An air cushion of 1.5 mm silicone has a spout through its side wall, and this piece, tightened by hand from outside, must squeeze the wall against the spout's 8 mm hexagon head inside and seal 0.3 bar. Measured outward from the wall's outer face, the spout has an M5 x 0.8 thread from 0.1 to 5.7 mm, a plain 3.9 mm neck up to 10.7 mm, and then a hose barb that must stay free. The spout's axis lies 7.5 mm above a palm with a pocket 17 mm wide and 1.8 mm deep below it; ten are needed a year.

The job is a nut with a broad face and a grip for fingertips. Ten a year are quickly turned from red acetal bar, which cuts a clean thread and slides on silicone without tearing it.

The diameter is 16.5 mm, so the cap dips into the pocket and keeps 1 mm from its floor. The length is 11 mm. With the end face pressed 0.3 mm into the wall, the outer end comes level with the start of the barb. That squeeze is a fifth of the wall's thickness.

The M5 thread runs 7 mm in from the cushion's end and takes the whole 5.6 mm of the spout's thread. Beyond it the bore is 4.2 mm and clears the 3.9 mm neck. The rim has 36 shallow flutes for grip, and the outer edge a 0.7 mm chamfer.

CAD program (CadQuery, mm):

```python
"""Cap. Its outer end is at z = 0, and z runs toward the cushion, whose wall's outer face lies at z = 10.7."""

import cadquery as cq

CAP_D = 16.5
CAP_L = 11
CAP_CHAMFER = 0.7
CAP_FLUTES = 36
CAP_FLUTE = (3, 0.08)
CAP_CORE_D = 4.2
CAP_THREAD_L = 7
SPOUT_D = 5

flutes = (
    cq.Sketch()
    .parray((CAP_D + CAP_FLUTE[0]) / 2 - CAP_FLUTE[1], 0, 360, CAP_FLUTES)
    .circle(CAP_FLUTE[0] / 2)
    .reset()
    .clean()
)

result = (
    cq.Workplane("XY")
    .circle(CAP_D / 2)
    .extrude(CAP_L)
    .faces("<Z")
    .edges()
    .chamfer(CAP_CHAMFER)
    .cut(cq.Workplane("XY").placeSketch(flutes).extrude(CAP_L))
    .faces(">Z")
    .workplane(origin=(0, 0, CAP_L))
    .hole(CAP_CORE_D)
    .faces(">Z")
    .workplane(origin=(0, 0, CAP_L))
    .hole(SPOUT_D, CAP_THREAD_L)
)
```
